Enamelled wire must turn round the front end of a stator without touching iron, and this part sees to that, once per motor, 6,000 a year. The stack has a 52 mm bore and twelve teeth 7.6 mm wide, with slots from 27.4 to 39.6 mm, measured from the axis along each tooth's middle, and mouths 3 mm wide; paper liners stand 2.5 mm out of the slots. The slots' bottoms are flat and square to the teeth, so they reach radius 41 mm midway between two teeth. There are 2.5 mm holes at radius 42 mm, at 0, 150 and 210°, and a 4 mm dowel may pass at 180° from radius 43 mm outward. Four layers of 1.05 mm wire are pulled tight over each tooth by a needle 2.2 mm across, which passes between the teeth from the bore. Only the lower two layers come up to the bore end of the tooth; the upper two keep outside a radius of about 33 mm. An 89 mm housing bore surrounds it, there is 9.5 mm of height, and the winding may reach 150 °C.

Heat and wire tension together rule out common plastics, so it is moulded in PPS with 40 % glass. It parts on the face that lies on the stack, and everything but the pegs rises from there with draft.

Each tooth gets a saddle 3.6 mm high: 2.5 mm to clear the paper, plus a 1.1 mm rounded edge for the wire to bend over. The saddles are hollow from below with 1.4 mm walls, to avoid thick sections. An outer wall 8.4 mm high stands above the fourth layer.

At the bore, lips 6.2 mm high keep the wire off the rotor. They are only 10.2 mm wide, which leaves about 3.3 mm between neighbours for the needle.

Three 2.2 mm pegs at uneven angles let it go on one way only, so its notch always meets the dowel. The rim is 88 mm across, 0.5 mm clear of the housing all round.

The model, in FreeCAD:

```python
"""Insulator."""

import math
import FreeCAD as App
import Part
from FreeCAD import Vector

SQUARE = 98.3
HALF = SQUARE / 2
STATOR_SEAT_D = 90
TEETH = 12
STATOR_BORE = 52
TOOTH_W = 7.6
SHOE_BACK = 27.4
SLOT_BOTTOM = 39.6
SLOT_R = 0.4
PEG_R = 42
PEG_D = 2.2
PEG_ANGLES = [0, 150, 210]
DOWEL_D = 4
DOWEL_L = 6
DOWEL_PLAY = 0.1
DOWEL_ANGLE = 180
DOWEL_TIP = HALF - DOWEL_PLAY - DOWEL_L
CUFF = 2.5
CAP_T, CAP_D, CAP_H, CAP_LIP_H, CAP_WALL, CAP_EDGE, CAP_PLAY = 2, 88, 8.4, 6.2, 1.4, 1.1, 0.1
CAP_LIP_W = 10.2  # the lips keep back from the slot's mouth, so that the winding needle passes between them
SADDLE_H = CUFF + CAP_EDGE

ORIGIN = Vector(0, 0, 0)
Z = Vector(0, 0, 1)


def polar(r, degrees, z=0):
    return Vector(r * math.cos(math.radians(degrees)), r * math.sin(math.radians(degrees)), z)


def inset(height, taper):
    """How far a face that leans in by taper degrees moves over a height."""
    return height * math.tan(math.radians(taper))


def rectangle(x1, x2, half, r, z):
    """A rectangular wire from x1 to x2, with corners of radius r."""
    if r == 0:
        return Part.makePolygon([Vector(x1, -half, z), Vector(x2, -half, z), Vector(x2, half, z), Vector(x1, half, z), Vector(x1, -half, z)])
    corners = [(x2 - r, r - half, -90), (x2 - r, half - r, 0), (x1 + r, half - r, 90), (x1 + r, r - half, 180)]
    arcs = [[Vector(x, y, z) + polar(r, start + turn) for turn in (0, 45, 90)] for x, y, start in corners]
    edges = []
    for i, arc in enumerate(arcs):
        edges.append(Part.LineSegment(arcs[i - 1][2], arc[0]).toShape())
        edges.append(Part.Arc(*arc).toShape())
    return Part.Wire(edges)


def tapered_block(x1, x2, half, r, height, taper):
    """A block on z = 0 whose sides lean in by taper degrees."""
    d = inset(height, taper)
    bottom = rectangle(x1, x2, half, r, 0)
    top = rectangle(x1 + d, x2 - d, half - d, r - d if r else 0, height)
    return Part.makeLoft([bottom, top], True, True)


def tapered_polygon(flat, z, height, taper):
    """A prism with a side for each tooth, flat being the distance from the axis to its sides."""
    wires = []
    for a, level in ((flat, z), (flat - inset(height, taper), z + height)):
        r = a / math.cos(math.pi / TEETH)
        points = [polar(r, (i + 0.5) * 360 / TEETH, level) for i in range(TEETH)]
        wires.append(Part.makePolygon(points + points[:1]))
    return Part.makeLoft(wires, True, True)


def dowel_notch(play):
    """The notch in the rim that passes the dowel, along x and open to the outside."""
    floor, out, half = DOWEL_TIP - play, STATOR_SEAT_D / 2 + 1, (DOWEL_D + play) / 2
    return tapered_block(floor, out, half, SLOT_R, CAP_T, -2)


def insulator_tooth():
    """The saddle that the wire turns on, and the lip that keeps it out of the bore."""
    half = TOOTH_W / 2 - CAP_PLAY
    x = SHOE_BACK - 0.5
    profile = Part.makePolygon([
        Vector(x, -half, 0),
        Vector(x, half, 0),
        Vector(x, half - 0.03, SADDLE_H),
        Vector(x, 0.03 - half, SADDLE_H),
        Vector(x, -half, 0),
    ])
    saddle = Part.Face(profile).extrude(Vector(SLOT_BOTTOM - SHOE_BACK + 1, 0, 0))
    top_edges = [e for e in saddle.Edges if e.CenterOfMass.z > SADDLE_H - 0.01 and e.BoundBox.XLength > 1]
    saddle = saddle.makeFillet(CAP_EDGE, top_edges)

    lip = tapered_block(SHOE_BACK - 4, SHOE_BACK, CAP_LIP_W / 2, 0, CAP_LIP_H, 1)
    bore = Part.makeCone(STATOR_BORE / 2, STATOR_BORE / 2 + inset(CAP_LIP_H, 1), CAP_LIP_H)
    lip = lip.cut(bore.rotated(ORIGIN, Z, 180))  # the cone's seam stays clear of the lip

    pocket = tapered_block(SHOE_BACK + 0.5, SLOT_BOTTOM - 0.5, half - CAP_WALL, 1, SADDLE_H - CAP_WALL, 3)
    return saddle.fuse(lip).cut(pocket).removeSplitter()


wall = SLOT_BOTTOM + CAP_PLAY
insulator = Part.makeCone(CAP_D / 2, CAP_D / 2 - inset(CAP_T, 2), CAP_T)
insulator = insulator.cut(dowel_notch(0.6).rotated(ORIGIN, Z, DOWEL_ANGLE))  # it passes the dowel
insulator = insulator.fuse(tapered_polygon(wall + CAP_WALL, CAP_T, CAP_H - CAP_T, 1))
insulator = insulator.cut(tapered_polygon(wall, 0, CAP_H, -1))

tooth = insulator_tooth()
teeth = [tooth.rotated(ORIGIN, Z, i * 360 / TEETH) for i in range(TEETH)]
pegs = [Part.makeCone(PEG_D / 2, PEG_D / 2 - inset(2, 3), 2, polar(PEG_R, a), Vector(0, 0, -1)) for a in PEG_ANGLES]

result = insulator.multiFuse(teeth + pegs).removeSplitter()
Part.show(result)
```
